Two of these close round each large seam of a robot arm and hold two toothed flanges together against 330 Nm of bending. Two of the arm's three large seams also carry a joint's torque, up to 330 Nm, through the teeth, whose flanks lie 60° from the axis. Measured from the plane where the flanges meet, each has a rim 124 mm across and 3 mm thick, backed by a 15° flank down to a neck 118 mm across. The barrels on either side are 151 mm across and stand 14 mm apart, and a rubber band 1.2 mm thick must fit over the clamp, flush with them. A fitter opens the seam on site with a hexagon key. The arm needs 30,000 halves a year and works among dust and splashes.

To keep the seam shut under 330 Nm of bending the clamp must press with at least 2 × 330 / 0.059 = 11 kN. The torque drives the sloping teeth apart with up to 330 / 0.059 × tan 60° = 9.7 kN more, which makes 21 kN in all. Two M5 screws at 4 Nm pull about 3.9 kN each, and the 15° flanks turn that into about 29 kN at a friction of 0.14. Up to a friction of 0.27 the wedge is also steeper than friction, so it lets go when the screws are undone. Bare aluminium on aluminium can rub harder than that, and would then press with less than 21 kN and jam. The groove's flanks must therefore get a bonded molybdenum disulphide film, which the drawn part doesn't show.

The section is 12 mm wide, 1 mm clear of each barrel, and 148.6 mm across outside, which leaves the band its room. The groove's floor and lips stay 0.5 mm off the flanges, so only the flanks bear. The halves stop 1.2 mm apart and never meet before they grip.

Each half has a screw hole at one end and a thread at the other, so one part serves both sides. The 9 mm counterbore leaves just 1.5 mm beside it, hence strong 7075-T6, forged to shape and turned in pairs.

The model, in CadQuery:

```python
"""Large clamp half."""

import math
import cadquery as cq

PITCH = {2: 0.4, 3: 0.5, 4: 0.7, 5: 0.8, 6: 1, 8: 1.25}
CLEARANCE = {2: 2.4, 3: 3.4, 4: 4.5, 5: 5.5, 6: 6.6, 8: 8.5}
RING_WALL = 1.2
VEE_RIM, VEE_FLANK = 3, 15
CLAMP_WIDTH, CLAMP_GAP, CLAMP_SEAT, CLAMP_RELIEF = 12, 1.2, 6, 0.5
CLAMP_SCREW = 5
CLAMP_COUNTERBORE = 9
CLAMP_THREAD = 11

radius = 75.5
vee = (56.5, 59, 62)  # bore, neck and rim radius of the toothed flange
clamp_screw = 69
ring_seat = radius - RING_WALL


def tan(angle):
    return math.tan(math.radians(angle))


def drill_depth(thread, depth):
    return depth + 3 * PITCH[thread]


def tapped_hole(thread, depth):
    """A blind thread down from z = 0, with its core hole and drill point."""
    core, bottom = (thread - PITCH[thread]) / 2, drill_depth(thread, depth)
    points = [(0, 0), (thread / 2, 0), (thread / 2, -depth), (core, -depth), (core, -bottom), (0, -bottom - core / tan(59))]
    return cq.Workplane("XZ").polyline(points).close().revolve(360, (0, 0, 0), (0, 1, 0))


def clamp_profile():
    """The groove's flanks wedge two toothed flanges together; its floor and lips stay clear"""
    _, neck, rim = vee
    lip, floor, half = neck + CLAMP_RELIEF, rim + CLAMP_RELIEF, CLAMP_WIDTH / 2
    side = [(floor, VEE_RIM - CLAMP_RELIEF * tan(VEE_FLANK)), (lip, VEE_RIM + (rim - lip) * tan(VEE_FLANK)), (lip, half), (ring_seat, half)]
    return [*side, *((r, -z) for r, z in reversed(side))]


half_space = (
    cq.Workplane("XY", origin=(0, CLAMP_GAP / 2, 0))
    .box(4 * radius, 2 * radius, 4 * CLAMP_WIDTH, centered=(True, False, True))
)
screw_hole = (
    cq.Workplane("XZ", origin=(clamp_screw, 0, 0))
    .circle(CLEARANCE[CLAMP_SCREW] / 2)
    .extrude(-radius)
)
counterbore = (
    cq.Workplane("XZ", origin=(radius, CLAMP_SEAT, 0))
    .slot2D(2 * (radius - clamp_screw) + CLAMP_COUNTERBORE, CLAMP_COUNTERBORE)
    .extrude(-radius)
)
thread = (
    tapped_hole(CLAMP_SCREW, CLAMP_THREAD)
    .rotate((0, 0, 0), (1, 0, 0), 90)
    .translate((-clamp_screw, CLAMP_GAP / 2, 0))
)

clamp = (
    cq.Workplane("XZ")
    .polyline(clamp_profile())
    .close()
    .revolve(360, (0, 0, 0), (0, 1, 0))
    .intersect(half_space)
    .cut(screw_hole)
    .cut(counterbore)
    .cut(thread)
)

result = clamp
```
